A flat valve gate leaves its body through a stuffing box. At the bottom of that box something must keep the gate central and stop the soft packing from being pushed down into the gate's slot.

- Box: 94 × 22 with corners of R8 and a flat machined floor.
- Gate: stainless plate 78 × 6 with edges rounded to R1.5, central in the box, sliding 64 mm through this part.
- Below the floor, the opening in the body is 81 × 11.
- Packing above: 8 mm square braid, pressed down at about 5 MPa.
- Height available: 6 mm.
- Wet with sewage, 0 to 100 °C, no lubrication. The gate's polished faces must not be scratched.

The gate runs on this part without grease and must stay polished, so it is PTFE: slippery, soft against steel and untouched by sewage.

It is a flat ring 5 thick, the thickness of the sheet, so only the outline and window are milled, in one set-up. The outline is 93.8 × 21.8, which drops into the box with 0.1 all round.

The window is 78.5 × 6.5, or 0.25 clear of the gate on every side. That guides the gate, and it is far too narrow for 8 mm braid to follow. The body's own opening leaves 2.5 beside each face of the gate, and the ring covers most of that gap. Its long sides rest on the floor outside the opening, where they carry the packing's pressure.

CAD program (build123d, mm):

```python
"""Gate guide. It lies on the box's floor, guides the gate and keeps the packing out of the slot."""

from build123d import *

PACKING = 8
GATE_W = 78
GATE_T = 6
GATE_EDGE = 1.5
GUIDE_T, GUIDE_PLAY, ROOM_PLAY = 5, 0.25, 0.1
PACKING_L, PACKING_W = GATE_W + 2 * PACKING, GATE_T + 2 * PACKING
gap = GUIDE_PLAY
outside_play = ROOM_PLAY
height = GUIDE_T

with BuildPart() as ring:
    with BuildSketch():
        RectangleRounded(PACKING_L - 2 * outside_play, PACKING_W - 2 * outside_play, PACKING - outside_play)
        RectangleRounded(GATE_W + 2 * gap, GATE_T + 2 * gap, GATE_EDGE + gap, mode=Mode.SUBTRACT)
    extrude(amount=height)

result = ring.part
```
